- Stands between a board of lamps and a robot's tinted visor, so that each lamp shows as one sharp dot and doesn't light its neighbours.
- Datum: centre of the ball-shaped robot, measured along the eye's axis, in mm.
- Lamp board: 23.4 square, front face at 39.8. Lamps in 7 rows and 7 columns at a pitch of 2.85, without the four corners.
- Board holes of 1.8 at (9.6, 9.6) and (−9.6, −9.6), with posts behind for 1.7 mm screws, heads 3.2 across.
- Visor: inner radius 45.5, with a matt spot of 1.8 before each lamp. It must not rub.
- No load but its own weight and bumps; indoors, up to about 50 °C.
- Two eyes a robot, 200,000 a year, one shape for both.

Each of the 45 lamps gets its own 1.8 mm channel, as wide as the matt spot that it lights. Between channels stands at least 1.0 mm of black ABS, which stops the light.

The front is a sphere of radius 45.3. It follows the visor with 0.2 mm of air, so little light leaks sideways and nothing rubs. The channels are 5.5 mm long in the middle and about 4.3 mm at the edge.

The channels sit in a round body of 23 mm. At the outermost ones only about 0.3 mm of wall remains; the screw heads start less than 0.4 mm outside the body, so it can't grow much. The base is a 1.2 mm plate of the board's outline, and two opposite corners take the screws that also hold the board.

Injection moulding makes all the channels in one shot. The mould parts in the base, and pins from both halves meet inside each channel, which keeps them short and stiff. Without draft, the ABS would shrink tight onto 45 pairs of straight pins, and the thin outer walls could tear as the part comes off. So each channel widens by 0.5° a side from where its pins meet, 2.75 mm in front of the board, from 1.8 mm there to about 1.85 mm at both ends.

CAD program (FreeCAD, mm):

```python
"""Eye mask."""

import math
import FreeCAD as App
import Part
from FreeCAD import Vector

BALL_R = 47.5
WALL = 2.0
INNER_R = BALL_R - WALL
DRAFT = 1.0
DOT_PITCH = 2.85
DOT_D = 1.8
DOT_ROWS = 7
CHANNEL_DRAFT = 0.5
EYE_SIZE, EYE_BACK, EYE_BOARD_T, EYE_SCREW, MASK_EAR_T = 23.4, 39, 0.8, 9.6, 1.2
MASK_D, MASK_R = 23, INNER_R - 0.2
SMALL_CLEAR = 2.0
HALF_DOTS = DOT_ROWS // 2
DOTS = [(i * DOT_PITCH, j * DOT_PITCH) for j in range(HALF_DOTS, -HALF_DOTS - 1, -1) for i in range(-HALF_DOTS, HALF_DOTS + 1) if abs(i * j) < HALF_DOTS**2]


def ball(radius):
    sphere = Part.makeSphere(radius)
    sphere.rotate(Vector(0, 0, 0), Vector(0, 1, 0), 90)  # seam at the bottom, poles at the sides
    return sphere


EYE_SCREWS = ((EYE_SCREW, EYE_SCREW), (-EYE_SCREW, -EYE_SCREW))


def post(spots, d, root, tip, draft=DRAFT):
    """Round bosses or cored holes along Z: d across at the tip, wider toward the root."""
    height = abs(tip - root)
    wide = d / 2 + height * math.tan(math.radians(draft))
    solids = []
    for u, v in spots:
        foot = Vector(u, v, min(root, tip))
        if draft:
            r1, r2 = (wide, d / 2) if tip > root else (d / 2, wide)
            solids.append(Part.makeCone(r1, r2, height, foot))
        else:
            solids.append(Part.makeCylinder(d / 2, height, foot))
    return solids


def hole(spots, d, start, end):
    return post(spots, d, start, end, 0)


ORIGIN = [(0, 0)]

base = EYE_BACK + EYE_BOARD_T
meet = (base + MASK_R) / 2  # where the pins of the mould's halves meet

mask = Part.makeBox(EYE_SIZE, EYE_SIZE, MASK_EAR_T, Vector(-EYE_SIZE / 2, -EYE_SIZE / 2, base))
corners = [e for e in mask.Edges if e.BoundBox.ZLength > MASK_EAR_T / 2]
mask = mask.makeFillet(2, corners)
mask = mask.fuse(post(ORIGIN, MASK_D, base, INNER_R)).removeSplitter()
mask = mask.common(ball(MASK_R))
for end in (base, INNER_R):  # each channel widens toward both ends, so that its pins come out
    mask = mask.cut(post(DOTS, DOT_D, end, meet, CHANNEL_DRAFT))
mask = mask.cut(hole(EYE_SCREWS, SMALL_CLEAR, base, INNER_R))

result = mask.removeSplitter()
Part.show(result)
```
